Our roller support is a steel box with a screw jack inside, and it needs a lid that comes off for service. Twenty a year. The box is 336 × 668 mm outside. Its two long walls, 15.9 mm thick and 304 mm apart inside, have M6 threads at 160 mm each side of the middle, at −290, 0 and +290 along them. Two bronze guide bushes, 42 mm in diameter, pass through 111 mm each side of the middle. Brackets below hold them sideways; the lid has to hold them down by their 69 mm flanges, each with three M5 screws on a 56 mm circle. The jack's 30 mm screw rises in the centre. When it is wound right down, the lifting table may rest on the flanges with up to 5 kN on each, and then leaves only 7 mm above the lid.

A flat plate, screwed on, closes the box and lifts off to reach the jack. It is laser cut from 12.7 mm S235 to the box's own outline, then drilled and tapped in a jig.

The bush holes are 43 mm for 42 mm bushes. That play is deliberate: the brackets fix the bushes, and a close fit here would fight them. The centre hole is also 43 mm and clears the jack's screw.

With the table resting on the flanges, 5 kN acts 41 mm inside each wall, or 205 N m. Even if only a 150 mm strip carries it, less the hole, that is 71 MPa.

The thickness also gives the M5 screws their thread, so no nuts are needed underneath. Six M6 screws with low domed heads hold the lid; at 3.3 mm high they pass under the table.

The part in FreeCAD (millimetres):

```python
"""Support top."""

import math
import FreeCAD as App
import Part
from FreeCAD import Vector

T13 = 12.7
T16 = 15.88
CLEAR = {3: 3.4, 4: 4.5, 5: 5.5, 6: 6.6, 8: 9, 10: 11, 12: 13.5, 14: 15.5, 16: 17.5, 20: 22}


def polar(radius, angle):
    return radius * math.cos(math.radians(angle)), radius * math.sin(math.radians(angle))


def circle(count, d, start=0, centre=(0, 0)):
    return [(centre[0] + u, centre[1] + v) for u, v in (polar(d / 2, start + 360 * k / count) for k in range(count))]


def grid(us, vs):
    return [(u, v) for u in us for v in vs]


SUPPORT_L = 336
SUPPORT_W = 668
LID_ROW = (-290, 0, 290)
ROD_X = 111
GUIDE_BUSH_D = 42
GUIDE_SCREWS = circle(3, 56, 90)


def moved(points, by):
    return [(u + by[0], v + by[1]) for u, v in points]


def plate(length, width, t, corner, z=0):
    box = Part.makeBox(length, width, t, Vector(-length / 2, -width / 2, z))
    upright = [e for e in box.Edges if e.BoundBox.ZLength > t / 2]
    return box.makeFillet(corner, upright)


def drill(points, d, depth):
    return [Part.makeCylinder(d / 2, depth, Vector(u, v, -depth)) for u, v in points]


RODS = grid((-ROD_X, ROD_X), [0])
TOP_SCREWS = grid(((T16 - SUPPORT_L) / 2, (SUPPORT_L - T16) / 2), LID_ROW)

part = plate(SUPPORT_L, SUPPORT_W, T13, 3, -T13)
holes = drill(RODS + [(0, 0)], GUIDE_BUSH_D + 1, T13)
holes += drill([p for rod in RODS for p in moved(GUIDE_SCREWS, rod)], 5, T13)
holes += drill(TOP_SCREWS, CLEAR[6], T13)

result = part.cut(holes)
Part.show(result)
```
